The upper shell closes a round robot vacuum cleaner and forms its white rear wall. Heights from the floor; x left, y rearward from the middle; mm.
- Six posts carry it at height 61: (±71, -56), (±148, 32), (±79, 124). Screws of 2.9 come up through them.
- Its rear wall continues a chassis rim of radius 164.5 from height 23.
- A bumper covers the front as far back as y = 9.5. Its inner face, radius 161.9 at the top, moves 4 back or 3.2 sideways; fully to one side, it can go only 1.9 back.
- A cover plate, 309 across, rests on it at height 74.2, round a 22 mm button at y = -98.
- A bin, 124.4 wide at its foot and 71 high, slides out rearward; its release key, 60 wide, lies behind y = 148. The key's hook, 16 wide, from y = 138.9 to 143.1, stands up into the deck to height 73.7 and holds the bin.
- Inserts of 72 x 26 and 60 x 26 fill the wall at 31 and 149 degrees from +x, heights 26 to 52.
- Front sensors look out at height 47.
- Wheel housings stand below: 58 high at their front corners (±140, -73.5), with arches that rise to 71.5 at (±113, 0).
- A hand pushes down with 100 N.
- 200,000 a year.

One piece must be deck, rear wall and mounting, with openings on several sides. Injection-moulded ABS does that and gives a finished white face.

The deck is 2.5 mm thick, its top at 74.2 for the cover plate. Six bosses, 6.5 mm across with 2.3 mm pilot holes, hang from it to the posts at 61. They share the 100 N; ribs 3 mm deep stiffen the middle. Over the wheels the deck can give only 0.2 mm before it rests on the housings, which then bear too. The fingers that hang from it over the sensor boards have the same 0.2 mm, so a push in front can load the boards. Deflection is to be tested.

In front the deck's edge has a radius of 158.6 mm about a point 1.3 mm behind the middle. That leaves 4.6 mm ahead for the bumper's 4, and 3.3 mm at the sides for its 3.2. With the bumper 3.2 to one side and 1.9 back, less than 0.1 mm is left at an angle, and mouldings of this size vary by more; the first ones must be tried for rubbing. The rear wall starts at y = 14, so the seam stays 0.5 mm open at full travel.

The rim would be 5.3 mm thick where it meets the deck and would sink in cooling. Grooves from below bring most of it to 2.5 mm. The bin's opening widens downward to 125.2 mm, and notches in the front wall clear the sensors and the corners of the wheel housings. A slot of 18 x 4.8 mm in the deck takes the key's hook.

The part in build123d (millimetres):

```python
"""Upper shell."""

import math
from build123d import *

WALL = 2.5
PLAY = 0.3
DRAFT, SHUT = 0.6, 3  # of walls, and of faces on which the halves of a mould shut
LEAD_IN = 0.4
SIDES = (1, -1)  # left, right
SMALL = dict(d=2.2, pilot=1.7, clear=2.4, head=4.2, boss=5)
LARGE = dict(d=2.9, pilot=2.3, clear=3.2, head=5.5, boss=6.5)
BODY_R, HEIGHT = 165, 78
RIM_TOP, RIM_ROUND = 77, 2.5
PLATE_R = 154.5
SKIRT_Z = 23  # lower edge of the white shell
FRONT_WALL_Z = 36  # the shell's wall behind the bumper
GROOVE_ANGLE, GROOVE_ARC = 47.5, 71  # the grooves that core its rim: their middles from the rear, and their length
DECK_TOP = RIM_TOP - WALL - PLAY
DECK_Z = DECK_TOP - WALL
COLUMNS = [(s * x, y) for x, y in ((71, -56), (148, 32), (79, 124)) for s in SIDES]
COLUMN_TOP = 61
PLATE_PEGS = [(s * x, y) for x, y in ((60, -100), (100, 60)) for s in SIDES]
BUMPER_Z = 21
SHELL_START = 14
LEDGE_R, LEDGE_Y = 158.6, 1.3  # front edge of the deck: its radius, and its centre behind the middle
VENT_ANGLE, VENT_W, VENT_Z, VENT_TOP = 31, 72, 26, 52
PANEL_W = 60
BUTTON_Y, BUTTON_D, BUTTON_TRAVEL = -98, 22, 1.2
BUTTON_FLANGE_Z = DECK_TOP + 0.6
BUTTON_BOARD_TOP = 68.5
BUTTON_SCREW_X = 15.5
KEY_W = 60
KEY_Y = 148
HOOK_W, HOOK_Y, HOOK_T, HOOK_PLAY = 16, 143.1, 4.2, 0.2
WELL_X, WELL_Y = (103.5, 138), (-71.5, 37)
HOOD_TOP = 58
THROAT_W = 104
THROAT_TOP = 40
THROAT_SEAL_W = 6
BIN_X = 61.3
LID_HINGE_Y = 29.6
LID_LUG_D = 4.4
SMALL_T = 1.2
SENSOR_BOARD = (26, 9)
EYE_ANGLES, EYE_RADIUS, EYE_Z = (24, -24, 47, -47), 146, 47
BEACON_W = 44
BEACON_R = 140
WALL_EYE = (144, -28)


def polar(r, angle, x=0, y=0):
    return x + r * math.cos(math.radians(angle)), y + r * math.sin(math.radians(angle))


def disc(d, *spots):
    with BuildSketch() as s:
        with Locations(*spots or [(0, 0)]):
            Circle(d / 2)
    return s.sketch


def pad(w, h, *spots, r=0):
    """Rectangles about their middles."""
    with BuildSketch() as s:
        with Locations(*spots or [(0, 0)]):
            RectangleRounded(w, h, r) if r else Rectangle(w, h)
    return s.sketch


def span(x0, x1, y0, y1, r=0):
    """A rectangle between its sides."""
    return pad(abs(x1 - x0), abs(y1 - y0), ((x0 + x1) / 2, (y0 + y1) / 2), r=r)


def outline(*corners):
    area = sum(a[0] * b[1] - a[1] * b[0] for a, b in zip(corners, corners[1:] + corners[:1]))
    with BuildSketch() as s:
        Polygon(*(corners if area > 0 else corners[::-1]), align=None)
    return s.sketch


CUT = Mode.SUBTRACT
ALONG_X = Plane.YZ


def drafted(sketch, z0, z1, lean=DRAFT, on=Plane.XY):
    """The sketch, true to size at z0, extruded to z1 and narrowing on the way."""
    neutral = Plane(on.offset(z0).origin, z_dir=on.z_dir * math.copysign(1, z1 - z0))
    solids = [Solid.extrude(on.offset(z0) * face, on.z_dir * (z1 - z0)) for face in sketch.faces()]
    sides = lambda solid: [f for f in solid.faces() if abs(f.normal_at().dot(on.z_dir)) < 0.5]
    return Part([solid.draft(sides(solid), neutral, lean) if lean else solid for solid in solids])


def revolved(profile, spots=((0, 0),), on=Plane.XY, arc=360, start=0):
    """A profile of (r, z) or (r, z, corner radius), revolved about z at each spot."""
    section = outline(*(c[:2] for c in profile))
    for r, z, radius in (c for c in profile if len(c) > 2):
        section = section.faces()[0].fillet_2d(radius, [section.vertices().sort_by_distance((r, z))[0]])
    solid = Solid.revolve(Plane.XZ.rotated((0, 0, start)) * section.faces()[0], arc, Axis.Z)
    return Part([on.location * Pos(*spot) * solid for spot in spots])


def level(shape, z):
    """Its edges that lie at this height."""
    return shape.edges().filter_by(lambda edge: all(abs((edge @ t).Z - z) < 1e-4 for t in (0, 0.4, 1)))


def footed(shape, z, radius, way=1):
    """Walls or ribs that stand on a floor at this height, or hang from it, with a fillet round their roots."""
    floor = drafted(pad(4 * BODY_R, 4 * BODY_R), z, z - way * WALL, 0)
    both = (floor + shape).solid()
    return Part() + (both.fillet(radius, level(both, z).filter_by(lambda edge: edge.length < 4 * BODY_R - 1)) - floor)


def prism(sketch, z0, z1, mode=Mode.ADD, lean=DRAFT, on=Plane.XY):
    add(drafted(sketch, z0, z1, lean, on), mode=mode)


def turned(profile, spots=((0, 0),), mode=Mode.ADD, **how):
    add(revolved(profile, spots, **how), mode=mode)


def peg(d, z0, z1, spots=((0, 0),), lean=DRAFT, on=Plane.XY, tip=LEAD_IN):
    """A pin or boss from its root z0 to its chamfered tip z1, where it is d across."""
    way, root = math.copysign(1, z1 - z0), d / 2 + abs(z1 - z0) * math.tan(math.radians(lean))
    turned([(0, z0), (root, z0), *([(d / 2, z1 - way * tip)] if tip else []), (d / 2 - tip, z1), (0, z1)], spots, on=on)


def bore(d, z0, z1, spots=((0, 0),), lean=0, on=Plane.XY, mouth=LEAD_IN):
    """A hole from its chamfered mouth z0 to its floor z1, where it is d across."""
    way, wide = math.copysign(1, z1 - z0), d / 2 + abs(z1 - z0) * math.tan(math.radians(lean))
    turned([(0, z0), (wide + mouth, z0), *([(wide, z0 + way * mouth)] if mouth else []), (d / 2, z1), (0, z1)], spots, CUT, on=on)


def hole(d, z0, z1, spots=((0, 0),), on=Plane.XY):
    bore(d, z0, z1, spots, on=on, mouth=0)


def lean_in(height):
    return height * math.tan(math.radians(DRAFT))


def skin_r(z):
    return BODY_R - lean_in(z - BUMPER_Z)


def skin(z0, z1, inset=0, edge=0):
    """The round body between two heights."""
    return revolved([(0, z0), (skin_r(z0) - inset, z0), (skin_r(z1) - inset, z1, *[edge] * bool(edge)), (0, z1)], start=90 * (-1) ** (z0 >= SKIRT_Z))


def seam_ridge(y, z0, z):
    """Half the width, at height z, of the core that shuts across the ends of a half ring from their lower outer corners."""
    return math.sqrt(skin_r(z0) ** 2 - y**2) - 0.1 - (z - z0) * math.tan(math.radians(SHUT))


def seam_draft(y, way, z0, z1):
    """Drafts the ends of a half ring, which lies on that side of y, both ways from the slanted parting"""
    x, wide = seam_ridge(y, z0, z0), 2 * WALL
    back = y + way * wide * lean_in(1) / math.tan(math.radians(SHUT))
    for end, top in ((x - wide, z1), (x + wide, HEIGHT)):
        facet = Solid.extrude(Plane.XY.offset(z0) * outline((x, y), (end, back), (end, y - way), (x, y - way)).face(), (seam_ridge(y, z0, top) - x, 0, top - z0))
        add([facet, facet.mirror(Plane.YZ)], mode=CUT)


def ahead(y):
    return span(-200, 200, -200, y)


def radial(angle):
    """The upright plane whose normal points outward at that angle; its origin is on the floor."""
    return Plane((0, 0, 0), (*polar(1, angle + 90), 0), (*polar(1, angle), 0))


def mirrored(spots):
    return [(s * x, y) for s in SIDES for x, y in spots]


EYE_FRAMES = [radial(a - 90).shift_origin((0, 0, EYE_Z)).offset(EYE_RADIUS) for a in EYE_ANGLES]
EYE_FRAMES += [Plane((s * WALL_EYE[0], WALL_EYE[1], EYE_Z), (0, -1, 0), (s, 0, 0)) for s in SIDES]
BEACON_FRAME = radial(-90).shift_origin((0, 0, EYE_Z)).offset(BEACON_R)
BUTTON_SCREWS = [(s * BUTTON_SCREW_X, BUTTON_Y) for s in SIDES]


def front_outline(inset=0):
    """Deck and front wall stand back from the bumper by its travel."""
    return disc(2 * (LEDGE_R - inset), (0, LEDGE_Y))


def key_outline(grow=0):
    return span(-KEY_W / 2 - grow, KEY_W / 2 + grow, KEY_Y - grow, 190, r=5 + grow)


def skirt_window(width, side):  # the opening of vent or switch panel runs along x, for its slide
    inner, half = skin_r(VENT_TOP) - WALL, width / 2 + 0.2
    y0, y1 = (polar(r, VENT_ANGLE + way * math.degrees(math.asin(half / r)))[1] for r, way in ((inner, -1), (BODY_R, 1)))
    return drafted(span(y0, y1, VENT_Z - 0.2, VENT_TOP + 0.2, r=2.6), side * 110, side * 200, 0, ALONG_X)


def bin_opening():
    return drafted(span(-BIN_X - 0.8, BIN_X + 0.8, 140, 190), DECK_Z, SKIRT_Z, -DRAFT)


with BuildPart() as p:
    # rear skirt and rim, deck, front wall with its notches for the sensors, and the tongues behind the bumper seams
    add(skin(SKIRT_Z, RIM_TOP, edge=RIM_ROUND))
    prism(ahead(SHELL_START), SKIRT_Z, DECK_Z, CUT, 0)
    prism(ahead(SHELL_START), DECK_Z, RIM_TOP, CUT, -DRAFT)
    add(skin(SKIRT_Z, DECK_Z, WALL), mode=CUT)
    seam_draft(SHELL_START, 1, SKIRT_Z, DECK_Z)
    turned([(0, DECK_TOP), (PLATE_R + 0.5, DECK_TOP, 0.5), (PLATE_R + 0.5, RIM_TOP), (0, RIM_TOP)], mode=CUT, start=90)
    groove = [(PLATE_R + 3, DECK_Z), (skin_r(DECK_Z) - WALL, DECK_Z), (skin_r(DECK_Z) - WALL - 0.5, RIM_TOP - WALL, WALL / 2), (PLATE_R + 3.3, RIM_TOP - WALL, WALL / 2)]
    for s in SIDES:  # under the rim, from the seam to just short of the key
        turned(groove, mode=CUT, start=90 - s * GROOVE_ANGLE - GROOVE_ARC / 2, arc=GROOVE_ARC)
    prism(front_outline() & ahead(SHELL_START + 1), DECK_Z, DECK_TOP, lean=0)
    front_wall = drafted((front_outline() - front_outline(WALL)) & ahead(SHELL_START - 6), DECK_Z, FRONT_WALL_Z)
    add([front_wall, footed(front_wall, DECK_Z, WALL / 2, -1) & drafted(front_outline(WALL / 2), DECK_Z, DECK_Z - WALL, 0)])
    add([drafted(pad(12, 18, (11.5, 0)), FRONT_WALL_Z, EYE_Z + 7, on=Plane((f.origin.X, f.origin.Y, 0), f.z_dir, (0, 0, 1))) for f in EYE_FRAMES], mode=CUT)
    prism(pad(BEACON_W + 4, 14, (0, LEDGE_Y - LEDGE_R)), FRONT_WALL_Z, EYE_Z + 7, CUT)
    prism(pad(12, 14, *mirrored([(WELL_X[1] + 1.5, WELL_Y[0])])), FRONT_WALL_Z, HOOD_TOP + 1, CUT)  # for the corners of the wheel housings
    for s in SIDES:
        prism(outline((s * 156.7, 5), (s * 157.9, 5), (s * 157.9, SHELL_START + 1.2), (s * 162.8, SHELL_START + 1.2), (s * 162.8, SHELL_START + 2.5), (s * 156.7, SHELL_START + 2.5)), SKIRT_Z, DECK_Z + 1, lean=-DRAFT)

    # openings for bin, release key, vent, switch panel and button
    add(bin_opening(), mode=CUT)
    prism(key_outline(0.4), DECK_Z, RIM_TOP, CUT, -DRAFT)
    prism(span(-HOOK_W / 2 - 1, HOOK_W / 2 + 1, HOOK_Y - HOOK_T - 2 * HOOK_PLAY, HOOK_Y + HOOK_PLAY), DECK_Z, DECK_TOP, CUT, 0)
    add([skirt_window(VENT_W, 1), skirt_window(PANEL_W, -1)], mode=CUT)
    hole(BUTTON_D + 4, DECK_TOP, BUTTON_FLANGE_Z - BUTTON_TRAVEL, [(0, BUTTON_Y)])
    bore(BUTTON_D + 0.5, BUTTON_FLANGE_Z - BUTTON_TRAVEL, DECK_Z, [(0, BUTTON_Y)], mouth=0.3)
    bore(3.6, DECK_TOP, DECK_Z, PLATE_PEGS)

    # wall in front of the bin, stiffening ribs, fingers over the sensor boards
    wall_y = LID_HINGE_Y - LID_LUG_D / 2 - 1.4
    wall = drafted(pad(THROAT_W + 2 * THROAT_SEAL_W - 1, 1.8, (0, wall_y)), DECK_Z, THROAT_TOP + THROAT_SEAL_W + 0.5)
    ribs = drafted(pad(196, 1.5, (0, 12), (0, -8)) + pad(1.5, 60, (0, -1), (48, -1), (-48, -1)) & span(-100, 100, -8.75, wall_y), DECK_Z, DECK_Z - 3, 0)
    add(footed(wall + ribs, DECK_Z, WALL / 4, -1))
    for f in (*EYE_FRAMES, BEACON_FRAME):
        middle = f.from_local_coords((0, 0, SMALL_T / 2))
        prism(pad(7, 1.7), 0, DECK_Z - EYE_Z - SENSOR_BOARD[1] / 2 - 0.2, on=Plane((middle.X, middle.Y, DECK_Z), f.z_dir, (0, 0, -1)))

    # screw bosses
    peg(LARGE["boss"], DECK_Z, COLUMN_TOP, COLUMNS, tip=0)
    bore(LARGE["pilot"], COLUMN_TOP, DECK_Z, COLUMNS)
    peg(SMALL["boss"], DECK_Z, BUTTON_BOARD_TOP, BUTTON_SCREWS, tip=0)
    bore(SMALL["pilot"], BUTTON_BOARD_TOP, DECK_TOP, BUTTON_SCREWS)

result = p.part
```
